A compound gear for the slow end of a toy gearbox, 100,000 a year. It turns freely on a fixed 2 mm steel pin at about 160 rpm, in grease. Both its mates lie on one parallel axis, 12 mm away, and have module 0.5 and a pressure angle of 20°. Heights count from this gear's lower face. The driving pinion has 11 teeth, shifted outward by 0.3 module, and reaches up to 1.8 mm; the driven wheel has 37 teeth, shifted inward by 0.3 module, and lies between 2.15 and 5.15 mm. A sleeve on the same pin ends 0.1 mm below the lower face, and the case has a thrust face at 5.3 mm. With the output held, the driven wheel takes 0.176 N·m.

Centres of 12 mm at module 0.5 make 48 teeth a pair, so this gear has a wheel of 37 and a pinion of 11. Acetal suits it: it is moulded in one shot and slides well on the steel pin.

The pinion is the hard-worked end. At 0.176 N·m the driven wheel pushes with 176 / 9.25 = 19 N. Over the 3 mm of shared face, with a form factor of 0.3, that bends the teeth at about 42 MPa, against some 65 MPa yield. The 11 teeth are shifted outward by 0.3 module to thicken their roots. The wheel is shifted inward by the same amount. Each meets a mate that is shifted the opposite way, which keeps the centres at 12 mm.

The wheel sees only 5.7 N, so 1.7 mm of thickness is enough, and it stays 0.45 mm clear of the driven wheel above. The total height of 5.2 mm leaves 0.1 mm of play under the thrust face. The bore is 2.1 mm, with 1.15 mm of wall under the pinion's roots, and the gate scar is sunk in a well.

CAD program (build123d, mm):

```python
"""Third gear."""

from math import acos, cos, degrees, pi, radians, sin, tan
from build123d import *

ON_BASE = (Align.CENTER, Align.CENTER, Align.MIN)
LEAD_IN = 0.3
MODULE, PRESSURE_ANGLE, ROOT_ROUND, BACKLASH = 0.5, 20, 0.27, 0.1
PINION_FORM = (0.3, 1, 1.4)
WHEEL_FORM = (-0.3, 1.15, 1.25)
PINION_TEETH = 11
WHEEL_TEETH = 37
BEARING_PLAY = 0.1
THIRD_T = 1.7
THIRD_H = 5.2
GATE_AT, GATE_WELL, GATE_WELL_DEPTH = 3.2, 2, 0.4  # the gate scar lies sunk in a well
PIN_D = 2


def polar(radius, angle):
    return radius * cos(radians(angle)), radius * sin(radians(angle))


def involute(angle):
    return tan(angle) - angle


def tooth_angle(teeth, shift, radius):
    """Half the angle that an involute tooth takes up at this radius."""
    pressure = radians(PRESSURE_ANGLE)
    pitch_radius = MODULE * teeth / 2
    thickness = MODULE * (pi / 2 + 2 * shift * tan(pressure)) - BACKLASH / 2
    there = acos(min(pitch_radius * cos(pressure) / radius, 1))
    return degrees(thickness / 2 / pitch_radius + involute(pressure) - involute(there))


def gear_outline(teeth, form):
    """A spur gear with one tooth on +x."""
    shift, addendum, dedendum = form
    pitch_radius = MODULE * teeth / 2
    tip, root = pitch_radius + MODULE * (addendum + shift), pitch_radius - MODULE * (dedendum - shift)
    heel = root + MODULE * ROOT_ROUND
    foot = max(heel, pitch_radius * cos(radians(PRESSURE_ANGLE)))
    flank = [(r, tooth_angle(teeth, shift, r)) for r in (foot, (3 * foot + 2 * tip) / 5, tip)]
    step, half = 360 / teeth, flank[0][1]
    with BuildSketch(mode=Mode.PRIVATE) as outline:
        with BuildLine():
            for middle in (k * step for k in range(teeth)):
                for side in (-1, 1):
                    ThreePointArc(*(polar(r, middle + side * a) for r, a in flank))
                    if foot > heel:
                        Line(polar(heel, middle + side * half), polar(foot, middle + side * half))
                Line(polar(tip, middle - flank[-1][1]), polar(tip, middle + flank[-1][1]))
                ThreePointArc(polar(heel, middle + half), polar(root, middle + step / 2), polar(heel, middle + step - half))
        make_face()
    return outline.sketch


def bore(diameter, length):
    """A running bore with a lead-in at z = 0."""
    with BuildPart(mode=Mode.PRIVATE) as hole:
        Cylinder(diameter / 2, length, align=ON_BASE)
        Cone(diameter / 2 + LEAD_IN, diameter / 2, LEAD_IN, align=ON_BASE)
    return hole.part


def gate_well(back):
    with BuildPart(mode=Mode.PRIVATE) as well:
        with Locations((GATE_AT, 0, back)):
            Cone(GATE_WELL / 2, GATE_WELL / 2 - GATE_WELL_DEPTH / 2, GATE_WELL_DEPTH, align=ON_BASE)
    return well.part


with BuildPart() as gear:
    extrude(gear_outline(WHEEL_TEETH, WHEEL_FORM), THIRD_T)
    extrude(gear_outline(PINION_TEETH, PINION_FORM), THIRD_H)
    add(bore(PIN_D + BEARING_PLAY, THIRD_H), mode=Mode.SUBTRACT)
    add(gate_well(0), mode=Mode.SUBTRACT)

result = gear.part
```
